When the tracked mower goes up its trailer ramps, a helper steadies the front by hand. Please design the handhold, one on each front guard post.

The post is 40 mm square steel tube and leans outward, 11.9° from vertical. Take as datum the point where the handhold's axis meets the post's outer face. From there the axis runs level and straight out to the side. A gloved hand needs 120 mm of free length. The track's outer edge is 295 mm out from the datum, and the handhold must stay inside it. Allow for 500 N pressing down on the very end. It lives outdoors with the rest of the frame. The year's need is 600.

A level arm on a leaning post needs a slanted joint, and a piece of box tube gives that with one saw cut. I use 30 × 30 × 2 mm tube in S235: it welds to the post, and its end fits within the width of the post's 40 mm face.

The arm is 152 mm long with its end plate, which gives the hand its 120 mm and stays well inside the track's edge. With 500 N on the end the root carries 76 N m. The tube's section modulus is 1,860 mm³, so the stress is 41 MPa.

Both ends are cut at the same 11.9°. The outer end doesn't need the slant, but with parallel ends each cut finishes one piece and starts the next. The saw stays at one setting and no wedge is wasted.

If the outer end were open, rain would get in and lie there, since the post closes the other end, and the hand would meet a raw sawn rim. So a 2 mm steel plate, 30 × 31 mm, is welded all round over that end and ground smooth. It adds 2 mm to the 150 mm of tube.

The model, in CadQuery:

```python
"""Side stub."""

from math import atan2, cos, degrees, radians, tan
import cadquery as cq

TUBE, STUB, WALL, CORNER = 40, 30, 2, 3
GUARD_Y = 386
GUARD = [(-515, GUARD_Y, 300), (-515, GUARD_Y, 501), (-285, GUARD_Y, 568), (175, GUARD_Y, 568), (445, 346, 469), (445, 304, 270)]
STUB_Z = 438
STUB_END = 510
END_PLATE_T = 2
POST_LEAN = degrees(atan2(GUARD[4][1] - GUARD[5][1], GUARD[4][2] - GUARD[5][2]))


def post_y(z, side):
    """The inner (-1) or outer (1) face of a front post at height z."""
    return GUARD[5][1] + (z - GUARD[5][2]) * tan(radians(POST_LEAN)) + side * TUBE / 2 / cos(radians(POST_LEAN))


STUB_L = STUB_END - post_y(STUB_Z, 1)
length = STUB_L
w = STUB
h = STUB

bore = (
    cq.Workplane("YZ", origin=(-w, 0, 0))
    .rect(w - 2 * WALL, h - 2 * WALL)
    .extrude(length + 2 * w)
    .edges("|X")
    .fillet(CORNER - WALL)
)
lean = h * tan(radians(POST_LEAN))
bevelled = (
    cq.Workplane("XZ")
    .polyline([(-lean, -h), (length - lean, -h), (length + lean, h), (lean, h)])
    .close()
    .extrude(w, both=True)
)
piece = (
    cq.Workplane("YZ", origin=(-w, 0, 0))
    .rect(w, h)
    .extrude(length + 2 * w)
    .edges("|X")
    .fillet(CORNER)
    .cut(bore)
    .intersect(bevelled)
)

# The end plate, welded all round and ground flush with the tube
outer_end = piece.faces(">X").val()
end_plate = cq.Solid.extrudeLinear(
    outer_end.outerWire(), [], cq.Vector(END_PLATE_T / cos(radians(POST_LEAN)), 0, 0)
)

result = piece.union(cq.Workplane(obj=end_plate))
```
